- A robot's upper arm, leaning back too far, must be stopped without harm to the iron castings. This piece is the one that gives way.
- It stands on a machined seat, 62 mm across, on the turret. The seat has one M10 thread in its middle.
- The arm's hub comes down on it with a face that slopes by about 12 degrees. At first contact the hub is 96 mm above the seat; an 8 mm thick soft buffer, plugged into the piece's upper end, fills the last of that. Its plug is 40.4 mm across and 8 mm long, to sit tight in a 40 mm bore.
- It must stand 55 kN without yielding: the drive's peak and the arm's weight.
- In a crash it must take 2,990 J.
- After a crash it is changed on the standing robot, from above.
- 400 a year, and spares.

A tube that folds along its axis takes much energy at a fairly even force, and costs little to replace. I make it a cup from 6063-T6 bar, which is ductile enough to fold. It is turned outside, then hollowed, drilled and cut aslant at its upper end on the mill.

Its height is 96 - 8 = 88 mm at its low side. At 50 mm outside and 40 inside, the wall's area is 707 mm², so 55 kN, spread evenly, presses it with 78 MPa. A flat upper end wouldn't get it evenly: across 50 mm the hub's face rises 10.6 mm, more than the 8 mm buffer can give, so the load would stay on one side. At 20 mm off the axis it would add 55,000 × 20 / 7,245 = 152 MPa of bending. That makes 230 MPa, and 6063-T6 may yield at 170, so a flat cup would miss its 55 kN. The upper end is therefore cut to the hub's slope of 12 degrees, 88 mm high under the face's low side and 98.6 mm under its high side. I ask the buffer's designer for a head that slopes with it, 8 mm thick all over, so that the whole wall bears. The slope also pushes the cup sideways, with 55 × tan 12° = 11.7 kN if nothing grips. Some 93 mm above the seat, that would bend the foot by 150 MPa, and only 170 - 78 = 92 are left. A friction of 0.08 between buffer and hub brings it down to that. Dry polyurethane on paint has 0.2 or more, so the hub must be kept free of grease there. But the hub also swings toward the arm's shoulder as it comes down, and a friction above 0.35 would drag the cup that way and bend its foot by more than the 92. So I ask the buffer's designer for a friction of 0.1 to 0.35 on the hub's paint. The one screw lets the cup stand any way round, so a line down its high side shows the fitter how to turn it: away from the shoulder, under the high side of the hub's face. The line is painted, as a cut one could start a split. I expect it to fold at about 100 kN. Over 36 mm that is 3,600 J, a fifth more than asked. The hub's slope may still start the fold on one side, so a crush test of the sloped cup, under a face of 12 degrees, must confirm it.

The 6 mm floor takes one M10 screw through an 11 mm hole, tightened down the open bore. Between the screw's head and the buffer's 8 mm plug at least 64 mm stay free, so the folds don't run solid. The open end holds the buffer's plug.

CAD program (CadQuery, mm):

```python
"""Crush cup."""

import cadquery as cq

CLEARANCE = {3: 3.4, 4: 4.5, 5: 5.5, 6: 6.6, 8: 9, 10: 11, 12: 13.5, 16: 17.5, 20: 22}
LEAD = 0.5

CUP_D = 50
CUP_BORE = 40
CUP_HEIGHT = 88  # at the low side
CUP_BLANK = 100  # length as turned
CUP_SLOPE = 12  # of the hub's face
CUP_FLOOR = 6
CUP_BOLT = 10

# The high side, -X, points away from the arm's shoulder and has a painted line down it
hub_slope = (
    cq.Workplane("XY", origin=(CUP_D / 2, 0, CUP_HEIGHT))
    .transformed(rotate=(0, CUP_SLOPE, 0))
    .rect(4 * CUP_D, 4 * CUP_D)
    .extrude(CUP_BLANK)
)

result = (
    cq.Workplane("XY")
    .circle(CUP_D / 2)
    .extrude(CUP_BLANK)
    .faces("<Z")
    .edges()
    .chamfer(LEAD)
    .faces(">Z")
    .workplane()
    .cboreHole(CLEARANCE[CUP_BOLT], CUP_BORE, CUP_BLANK - CUP_FLOOR)
    .cut(hub_slope)
)
```
